Between the robot's tool flange and our vacuum gripper we need a mounting piece. Datum is the middle of the gripper's top face, z up.

The gripper's body is 148 x 112 seen from above, but its long top edges are rounded to R12, so its top is flat only within y = ±44. It has M5 threads, 8.5 deep, at (±46, ±33). Hose fittings stand on it near x = ±64, so stay within x = ±55. The flange above is Ø84 with the pattern of ISO 9409-1-63-4-M6: four M6 on a 63 circle at 45°, a Ø40 recess 6 deep, and a 6 mm pin hole at x = 31.5. A solenoid valve of about 0.3 kg hangs on your side at y = -56, by two M4 screws at x = -17 and 3, z = 6.

It carries a 30 kg carton whose centre is up to 270 mm below you, accelerated sideways at 2.5 m/s². The gripper must come off without disturbing the flange. 100 a year.

Two bolt patterns face opposite ways, and the gripper has to come off first. So the plate is screwed to the flange from below, and the gripper to the plate from above, at places outside the Ø84 flange where a key can reach.

It is milled from 20 mm 6061-T6 plate to 108 x 112 x 15 mm, then tumbled. The M6 heads sink 7 mm into the underside and leave 8 mm of plate under them. The M5 heads sink 6 mm from above.

A pilot of Ø39.96, 4 mm high, is left standing in the middle and centres the plate in the flange's recess. The 6 mm pin then only has to set the angle. Its hole has a shallow counterbore for the pin's collar, which the flange covers, so the pin cannot work out. The side load at the flange's face, 30 × 2.5 × 0.285 = 21 Nm, is small for four M6. The valve's two M4 threads go 10 mm into the edge.

The part in FreeCAD (millimetres):

```python
"""Gripper adapter."""

import math
import FreeCAD as App
import Part
from FreeCAD import Vector

PIN_SINK = {3: (4.2, 1), 6: (8.2, 1.5)}
SLIP = 0.04
LEAD_IN, REAMING, DRILL_POINT = 0.6, 0.25, 140
G14, G18 = 13.16, 9.73  # pipe threads G1/4 and G1/8
PITCH = {2.5: 0.45, 3: 0.5, 4: 0.7, 5: 0.8, 6: 1, 8: 1.25, 10: 1.5, 12: 1.75, G18: 0.907, G14: 1.337}
TAP_DRILL = {2.5: 2.05, 3: 2.5, 4: 3.3, 5: 4.2, 6: 5, 8: 6.8, 10: 8.5, 12: 10.2}
CLEAR = {2.5: 2.9, 3: 3.4, 4: 4.5, 5: 5.5, 6: 6.6, 8: 9, 10: 11, 12: 13.5}
TOOL_PCD, TOOL_RECESS, TOOL_PIN = 63, 40, 6  # ISO 9409-1-63-4-M6
GRIP_W = 112
GRIP_H = 50
ADAPTER_L, ADAPTER_T, ADAPTER_SCREWS = 108, 15, (92, 66)
VALVE_X = -7
VALVE_Z = 49
VALVE_SCREWS = 20
VALVE_SCREW_Z = 7
DOWN = Vector(0, 0, -1)
UP = Vector(0, 0, 1)


def polar(radius, degrees):
    return radius * math.cos(math.radians(degrees)), radius * math.sin(math.radians(degrees))


def tan(degrees):
    return math.tan(math.radians(degrees))


def bolt_circle(pcd, count, z, start=0):
    return [Vector(*polar(pcd / 2, start + 360 * k / count), z) for k in range(count)]


def corners(length, width):
    return [(u * length / 2, v * width / 2) for u, v in ((1, 1), (-1, 1), (-1, -1), (1, -1))]


def drill(shape, places, into, d, depth, tapped=False, sink=None, reamed=False):
    """Like holes. A tapped one is drilled three pitches deeper than its thread; sink is a counterbore's diameter and depth."""
    steps = [(d, depth)]
    if tapped:
        steps.append((TAP_DRILL[d], depth + 3 * PITCH[d]))
    if sink:
        steps.append(sink)
    if reamed:
        steps.append((d - REAMING, depth + LEAD_IN))
    for place in places:
        for diameter, deep in steps:
            shape = shape.cut(Part.makeCylinder(diameter / 2, deep, place, into))
        if reamed:
            r = (d - REAMING) / 2
            bottom = place + into * (depth + LEAD_IN)
            shape = shape.cut(Part.makeCone(r, 0, r / tan(DRILL_POINT / 2), bottom, into))
    return shape


ADAPTER_PILOT = 4

plate = Part.makeBox(ADAPTER_L, GRIP_W, ADAPTER_T, Vector(-ADAPTER_L / 2, -GRIP_W / 2, 0))
plate = plate.makeFillet(4, [e for e in plate.Edges if abs(e.Length - ADAPTER_T) < 1e-6])

pilot = Part.makeCylinder(TOOL_RECESS / 2 - SLIP / 2, ADAPTER_PILOT, Vector(0, 0, ADAPTER_T))
top = ADAPTER_T + ADAPTER_PILOT
pilot = pilot.makeChamfer(LEAD_IN, [e for e in pilot.Edges if abs(e.CenterOfMass.z - top) < 1e-6])

adapter = plate.fuse(pilot).removeSplitter()

screws = [Vector(x, y, ADAPTER_T) for x, y in corners(*ADAPTER_SCREWS)]
edge = [Vector(VALVE_X + s * VALVE_SCREWS / 2, -GRIP_W / 2, VALVE_Z + VALVE_SCREW_Z - GRIP_H) for s in (-1, 1)]
adapter = drill(adapter, screws, DOWN, CLEAR[5], ADAPTER_T, sink=(9.5, 6))
adapter = drill(adapter, [Vector(TOOL_PCD / 2, 0, ADAPTER_T)], DOWN, TOOL_PIN, 7, reamed=True, sink=PIN_SINK[TOOL_PIN])
adapter = drill(adapter, bolt_circle(TOOL_PCD, 4, 0, 45), UP, CLEAR[6], ADAPTER_T, sink=(11, 7))
adapter = drill(adapter, edge, Vector(0, 1, 0), 4, 10, tapped=True)

result = adapter.removeSplitter()
Part.show(result)
```
